A small gallows on a robot's forearm keeps a supply hose clear of the wrist. It has an upright post, 360 mm high, with a level boom on top that runs 630 mm forward of the post's front face. Both are steel tube, 20 mm square with a 2.5 mm wall. The hose hangs near the boom's end and jerks it with up to 100 N. This part stiffens the corner between the two. It must leave the lower third of the post free, and stay within the tubes' 20 mm width. 1,500 a year, in a hall with weld spatter.

A straight strut does the job: a 12 mm square bar of S355, sawn at both ends and welded in.

It meets the boom 312 mm from the post, about half way along. Only the front half of the boom then hangs free, and as sag goes with the cube of length, that half bends about an eighth as much as the whole would. At 30° to the boom, the strut's other end lands 180 mm down the post, at half its height.

The force is small. With 100 N near the end, about 615 mm out, the strut carries 100 × 615 / 312 / sin 30° ≈ 390 N, or 3 MPa. Its width comes from the welding: 12 mm on a 20 mm tube leaves 4 mm on either side for a fillet. One end is cut to lie flat on the post and the other on the boom, so no gap has to be filled.

CAD program (OpenSCAD, mm):

```openscad
// Gallows brace. It lies along x here, from the middle of its end on the post; on the gallows it rises at BRACE_ANGLE.
//
// BRACE_Z is the height of that end above the underside of the post's foot plate, which is THICK.

$fn = 96;

THICK = 6.35;
GALLOWS_HEIGHT = 360;
BRACE_Z = 186;
BRACE_ANGLE = 30;
BRACE = 12;

BRACE_LENGTH = (THICK + GALLOWS_HEIGHT - BRACE_Z) / sin(BRACE_ANGLE);

foot = BRACE / 2 * tan(BRACE_ANGLE);
head = BRACE / 2 / tan(BRACE_ANGLE);

// Extrudes a side view (x, z) along y, from y0 to y1.
module side_slab(y0, y1) {
    translate([0, y1, 0])
        rotate([90, 0, 0])
            linear_extrude(height = y1 - y0)
                children();
}

side_slab(-BRACE / 2, BRACE / 2)
    polygon([
        [-foot, -BRACE / 2],
        [BRACE_LENGTH + head, -BRACE / 2],
        [BRACE_LENGTH - head, BRACE / 2],
        [foot, BRACE / 2]
    ]);
```
